Fixed foot of a small assembly robot. It carries the shoulder drive and encloses motor and wiring. Origin: shoulder axis at the stand's top, x ahead, mm.

- Stand, 226 × 186, centred at x −45: M8 at x −120 and 30, y ±75; 6 mm pins at (−20, ±75).
- Drive: 107.9 flange seated at z 182, eight M5 on a 97 circle from 22.5°. Its motor, 80 over corners, hangs to z 76. Both are lowered in together; the threads face down.
- Arm sweeps above z 196, its stop head above z 186.
- Two M10 stop screws: radius 78, ±152.2°, seats at z 184, 2,300 N each.
- Rear panel 108 × 132: M4 at ±48, ±60 about z 84.
- Conduit plate at z 164: M4 at ±11, ±27 about x −121; opening 38 × 46.
- Circuit tray 60 × 146 × 3, underneath: M3 at ±20, ±63 about x −80.
- Three M4 earth points.
- Torque 178 N m.
- 1,000 yearly.

A hollow body with accurate seats on several sides, 1,000 times a year, points to a casting. Milled from solid, each would start as a 20 kg block. So it is gravity die cast in A356, milled at the seats and painted.

The hollow opens downwards, which lets the core draw and a key reach the drive's screws. A slide forms the rear window. Side walls are 8 mm and the rear wall 10 mm, with 1° of draft.

The drive rests on a 10 mm shelf in a 108 mm bore. The shelf's 85 mm hole passes the motor's 80 mm corners. In the 6 mm column wall below the shelf, 178 N m makes only 178,000 / (2π × 57² × 6) = 1.5 MPa, so this torque doesn't set the walls.

The stop bosses run into the column, which takes the blow. One pin has a round hole and the other a slot, so an error in their spacing can't jam the base. The earth points sit on a bare rib facing the window.

The model, in FreeCAD:

```python
"""Base."""

import math
import FreeCAD as App
import Part
from FreeCAD import Vector

UP = Vector(0, 0, 1)
DOWN = Vector(0, 0, -1)
BACK = Vector(-1, 0, 0)
RIGHT = Vector(0, -1, 0)
PITCH = {3: 0.5, 4: 0.7, 5: 0.8, 8: 1.25, 10: 1.5}  # ISO 261
CLEARANCE = {3: 3.4, 4: 4.5, 5: 5.5, 8: 9}  # ISO 273, medium
LEAD_IN = 0.5
PILOT_PLAY = 0.02  # added to the width of the pin's slot
STOCK = 1.5  # on the machined faces of castings
ZERO_SLOT = 2  # wide and deep; the slots of a joint line up at its zero, and one motor turn parts them by 3.6 or more


def drilled(at, out, d, depth):
    """Like holes: their mouths, and the way that these face."""
    return [Part.makeCylinder(d / 2, depth, Vector(*p), out * -1) for p in at]


def tapped(at, out, m, depth, through=False):
    holes = drilled(at, out, m, depth)
    if not through:
        holes += drilled(at, out, m - PITCH[m], depth + 2 * PITCH[m])
    return holes


def reamed(at, out, d, depth):
    return drilled(at, out, d, depth) + drilled(at, out, round(d - 0.2, 1), depth + 1)


def clear(at, out, m, depth):
    return drilled(at, out, CLEARANCE[m], depth)


def polar(r, angle, *z):
    return (r * math.cos(math.radians(angle)), r * math.sin(math.radians(angle)), *z)


def bolt_circle(d, count, z, start=0):
    return [polar(d / 2, start + 360 * k / count, z) for k in range(count)]


def both_sides(xs, y, z):
    return [(x, side * y, z) for x in xs for side in (1, -1)]


SHOULDER_STOP = 136
BASE_RADIUS, BASE_REAR, BASE_HEIGHT, BASE_CORNER, BASE_EDGE, BASE_DRAFT = 67, 150, 164, 10, 5, 1
BASE_WALL, BASE_REAR_WALL = 8, 10
COLUMN_RADIUS, COLUMN_HEIGHT = 63, 194
COLUMN_WALL, SHELF_Z, SHELF_THICK, SHELF_BORE, SHELF_FACED = 6, 182, 10, 85, 107
LEDGE_Z, LEDGE_ANGLE, LEDGE_EDGE = 128, 45, 3  # the slanted ledge round the column
FOOT_FRONT, FOOT_REAR, FOOT_WIDTH, FOOT_HEIGHT, FOOT_CORNER = 42, 153, 172, 12, 6
FOOT_PATTERN, FOOT_MIDDLE, FOOT_LAND_Y, FOOT_FILLET, FOOT_DRAFT = 150, -45, 68, 1.6, 3
NOTCH_X, NOTCH_HEIGHT = 63, 3
PANEL_X = -146.5
PANEL_Z = 84
PANEL_SIZE = (108, 132)
PANEL_CORNER = 6
WINDOW_SIZE, WINDOW_CORNER, PANEL_GAP = (90, 112), 10, 0.5
PANEL_SCREWS = [(u, v) for u in (-48, 48) for v in (-60, 60)]
CONDUIT_X = -121
CONDUIT_WAY = (46, 38)
TRAY_X, TRAY_SIZE, TRAY_CORNER, TRAY_RECESS = -80, (60, 146), 6, 3.5
EARTH_RIB_X, EARTH_RIB_THICK, EARTH_RIB_Z, EARTH_Y, EARTH_PITCH, EARTH_LAND = -126, 8, 104, 37, 11, 6  # rib behind the window, faced and left bare
STOP_SCREW = 10
STOP_HEAD = 16
SHOULDER_STOP_RADIUS = 78
STOP_RING = 28
STOP_BOSS_Z = 184
STOP_BOSS_WIDTH = 31
STOP_BOSS_ANGLE = SHOULDER_STOP + 2 * math.degrees(math.asin((STOP_RING + STOP_HEAD) / 4 / SHOULDER_STOP_RADIUS))
SHOULDER_FLANGE_D = 108
FOOT_HOLES = clear(both_sides((FOOT_MIDDLE - FOOT_PATTERN / 2, FOOT_MIDDLE + FOOT_PATTERN / 2), FOOT_PATTERN / 2, FOOT_HEIGHT), UP, 8, FOOT_HEIGHT)
FOOT_DOWELS = both_sides((-20,), FOOT_PATTERN / 2, 0)
FOOT_DOWEL_D, FOOT_DOWEL_DEPTH = 6, 7
FOOT_DOWEL_HOLE = reamed(FOOT_DOWELS[:1], DOWN, FOOT_DOWEL_D, FOOT_DOWEL_DEPTH)  # 6 H7, places the base
SHELF_HOLES = clear(bolt_circle(97, 8, SHELF_Z, 22.5), UP, 5, SHELF_THICK)
BASE_STOP_HOLES = tapped([polar(SHOULDER_STOP_RADIUS, side * STOP_BOSS_ANGLE, STOP_BOSS_Z) for side in (1, -1)], UP, STOP_SCREW, STOP_BOSS_Z - BASE_HEIGHT + BASE_WALL, True)
BASE_CONDUIT_HOLES = tapped(both_sides((CONDUIT_X - 11, CONDUIT_X + 11), 27, BASE_HEIGHT), UP, 4, BASE_WALL, True)
BASE_PANEL_HOLES = tapped([(PANEL_X, -u, PANEL_Z + v) for u, v in PANEL_SCREWS], BACK, 4, BASE_REAR_WALL, True)
BASE_TRAY_HOLES = tapped(both_sides((TRAY_X - 20, TRAY_X + 20), 63, TRAY_RECESS), DOWN, 3, 6)
BASE_EARTH_HOLES = tapped([(EARTH_RIB_X, EARTH_Y, EARTH_RIB_Z + EARTH_LAND + k * EARTH_PITCH) for k in range(3)], BACK, 4, EARTH_RIB_THICK + 1, True)


def bore(d, z0, z1):
    return Part.makeCylinder(d / 2, z1 - z0, Vector(0, 0, z0))


def outline(arcs):
    """Closed plan of arcs (x, y, radius, start, end), joined by lines."""
    arcs = [Part.makeCircle(r, Vector(x, y, 0), UP, start, end) for x, y, r, start, end in arcs]
    edges = []
    for arc, following in zip(arcs, arcs[1:] + arcs[:1]):
        edges += [arc, Part.makeLine(arc.Vertexes[-1].Point, following.Vertexes[0].Point)]
    return Part.Wire(edges)


def prism(plan, height):
    return Part.Face(plan).extrude(Vector(0, 0, height))


def drafted(plan, z0, z1, draft):
    """Solid on a plan from z0 to z1, narrowing on the way; plan(inset) draws the plan."""
    inset = abs(z1 - z0) * math.tan(math.radians(draft))
    return Part.makeLoft([plan(0).translated(Vector(0, 0, z0)), plan(inset).translated(Vector(0, 0, z1))], True, True)


def boss(d, z0, z1, draft):
    """Round boss or core, d across at z0, that narrows toward z1."""
    return Part.makeCone(d / 2, d / 2 - (z1 - z0) * math.tan(math.radians(draft)), z1 - z0, Vector(0, 0, z0))


def edges_on(part, point, normal=UP):
    """Edges that lie in the plane through the point."""
    return [e for e in part.Edges if all(abs((p - point).dot(normal)) < 1e-3 for p in e.discretize(3))]


def oblong(size, corner, at=(0, 0), inset=0):
    r = corner - inset
    u, v = size[0] / 2 - corner, size[1] / 2 - corner
    x, y = at
    return outline([(x + u, y + v, r, 0, 90), (x - u, y + v, r, 90, 180), (x - u, y - v, r, 180, 270), (x + u, y - v, r, 270, 360)])


def slot(spacing, width):
    return outline([(spacing / 2, 0, width / 2, -90, 90), (-spacing / 2, 0, width / 2, 90, 270)])


def base_plan(radius, rear, corner, inset=0):
    x, y, r = corner - rear, radius - corner, corner - inset
    return outline([(0, 0, radius - inset, -90, 90), (x, y, r, 90, 180), (x, -y, r, 180, 270)])


LEDGE = App.Placement(Vector(0, 0, LEDGE_Z), App.Rotation(Vector(0, 1, 0), LEDGE_ANGLE))
PANEL_SEAT = App.Placement(Vector(PANEL_X, 0, PANEL_Z), App.Rotation(RIGHT, UP, BACK, "ZXY"))
EARTH_SEAT = App.Placement(Vector(EARTH_RIB_X, EARTH_Y, EARTH_RIB_Z + EARTH_LAND + EARTH_PITCH), PANEL_SEAT.Rotation)
CONDUIT_OPENING = slot(CONDUIT_WAY[0] - CONDUIT_WAY[1], CONDUIT_WAY[1])
PANEL_POCKET = oblong([s + 2 * PANEL_GAP for s in PANEL_SIZE], PANEL_CORNER + PANEL_GAP)
TRAY_POCKET = oblong([s + 2 * PANEL_GAP for s in TRAY_SIZE], TRAY_CORNER + PANEL_GAP, (TRAY_X, 0))
EARTH_FACE = oblong((3 * EARTH_LAND, 2 * EARTH_PITCH + 3 * EARTH_LAND), 5.5, (EARTH_LAND / 2, -EARTH_LAND / 2))
FOOT_DOWEL_SLOT = slot(2, FOOT_DOWEL_D + PILOT_PLAY)  # points at the hole, and sets the heading only


def above_ledge(offset=0):
    return Part.makeBox(400, 400, 400, Vector(-200, -200, offset)).transformed(LEDGE.toMatrix())


def stop_bosses():
    """Each runs from its stop into the column, which takes the blow."""
    stop = drafted(lambda inset: slot(2 * (SHOULDER_STOP_RADIUS - COLUMN_RADIUS), STOP_BOSS_WIDTH - 2 * inset), BASE_HEIGHT - 1, STOP_BOSS_Z, 3)
    stop = stop.translated(Vector(COLUMN_RADIUS, 0, 0))
    return [stop.rotated(Vector(0, 0, 0), UP, side * STOP_BOSS_ANGLE) for side in (1, -1)]


def base_skin():
    part = drafted(lambda inset: base_plan(BASE_RADIUS, BASE_REAR, BASE_CORNER, inset), -STOCK, BASE_HEIGHT, BASE_DRAFT)
    part = part.makeFillet(BASE_EDGE, edges_on(part, Vector(0, 0, BASE_HEIGHT)))
    part = part.cut(above_ledge())
    part = part.makeFillet(LEDGE_EDGE, edges_on(part, LEDGE.Base, LEDGE.Rotation.multVec(UP)))
    part = part.fuse(boss(2 * COLUMN_RADIUS, 0, COLUMN_HEIGHT + STOCK, BASE_DRAFT)).removeSplitter()
    foot = drafted(lambda inset: oblong((FOOT_FRONT + FOOT_REAR, FOOT_WIDTH), FOOT_CORNER, ((FOOT_FRONT - FOOT_REAR) / 2, 0), inset), -STOCK, FOOT_HEIGHT + STOCK, FOOT_DRAFT)
    part = part.fuse(foot).removeSplitter()
    part = part.makeFillet(FOOT_FILLET, [
        e for e in edges_on(part, Vector(0, 0, FOOT_HEIGHT + STOCK))
        if abs(e.CenterOfMass.y) < FOOT_LAND_Y and -BASE_REAR - 1 < e.CenterOfMass.x < FOOT_FRONT - 2
    ])
    for stop in stop_bosses():
        part = part.fuse(stop)
    return part.removeSplitter()


def base_room():
    """The hollow for motor and wiring, open below; the shelf over it is cast shut and carries the riser"""
    rib_size = (EARTH_RIB_THICK + 2 * STOCK + 1, BASE_RADIUS)
    rib_at = (EARTH_RIB_X + (EARTH_RIB_THICK - STOCK) / 2, EARTH_Y - EARTH_LAND - 1 + BASE_RADIUS / 2)
    rib = drafted(lambda inset: oblong(rib_size, 4, rib_at, inset), BASE_HEIGHT - BASE_WALL, EARTH_RIB_Z, BASE_DRAFT)
    part = drafted(lambda inset: base_plan(BASE_RADIUS - BASE_WALL, BASE_REAR - BASE_REAR_WALL, 7, inset), -STOCK, BASE_HEIGHT - BASE_WALL, BASE_DRAFT)
    part = part.makeFillet(3, edges_on(part, Vector(0, 0, BASE_HEIGHT - BASE_WALL)))
    part = part.cut(above_ledge(-BASE_WALL))
    part = part.fuse(boss(2 * (COLUMN_RADIUS - COLUMN_WALL), 0, SHELF_Z - SHELF_THICK - 1, BASE_DRAFT)).removeSplitter()
    return part.cut(rib)


def base_window():
    part = drafted(lambda inset: oblong(WINDOW_SIZE, WINDOW_CORNER, inset=inset), 5, -BASE_REAR_WALL - 1, 2)
    return part.transformed(PANEL_SEAT.toMatrix())


part = base_skin().cut(base_room()).cut(base_window())
part = part.common(Part.makeBox(400, 400, COLUMN_HEIGHT, Vector(-200, -200, 0)))

tools = [
    bore(SHOULDER_FLANGE_D, SHELF_Z, COLUMN_HEIGHT),
    Part.makeCone(SHOULDER_FLANGE_D / 2, SHOULDER_FLANGE_D / 2 + LEAD_IN, LEAD_IN, Vector(0, 0, COLUMN_HEIGHT - LEAD_IN)),
    bore(SHELF_BORE, SHELF_Z - SHELF_THICK, SHELF_Z),
    bore(SHELF_FACED, SHELF_Z - SHELF_THICK - 3, SHELF_Z - SHELF_THICK),
    prism(TRAY_POCKET, TRAY_RECESS),
    prism(PANEL_POCKET, 5).transformed(PANEL_SEAT.toMatrix()),
]
for x, y, z in both_sides((FOOT_MIDDLE,), FOOT_LAND_Y + 10, FOOT_HEIGHT):
    tools.append(Part.makeBox(2 * FOOT_REAR, 20, STOCK + FOOT_FILLET, Vector(x - FOOT_REAR, y - 10, z)))
tools += [
    Part.makeBox(10, FOOT_WIDTH, NOTCH_HEIGHT, Vector(NOTCH_X, -FOOT_WIDTH / 2, 0)),
    prism(CONDUIT_OPENING, BASE_WALL + 4).rotated(Vector(0, 0, 0), UP, 90).translated(Vector(CONDUIT_X, 0, BASE_HEIGHT - BASE_WALL - 4)),
    prism(EARTH_FACE, 2 * STOCK).transformed(EARTH_SEAT.toMatrix()),
    prism(FOOT_DOWEL_SLOT, FOOT_DOWEL_DEPTH).rotated(Vector(0, 0, 0), UP, 90).translated(Vector(*FOOT_DOWELS[1])),
]
zero_y = SHOULDER_FLANGE_D / 2 - ZERO_SLOT
tools.append(Part.makeBox(ZERO_SLOT, COLUMN_RADIUS - zero_y, ZERO_SLOT, Vector(-ZERO_SLOT / 2, zero_y, COLUMN_HEIGHT - ZERO_SLOT)))
tools += FOOT_HOLES + FOOT_DOWEL_HOLE + SHELF_HOLES + BASE_STOP_HOLES
tools += BASE_CONDUIT_HOLES + BASE_PANEL_HOLES + BASE_TRAY_HOLES + BASE_EARTH_HOLES
for tool in tools:
    part = part.cut(tool)

result = part.removeSplitter()
Part.show(result)
```
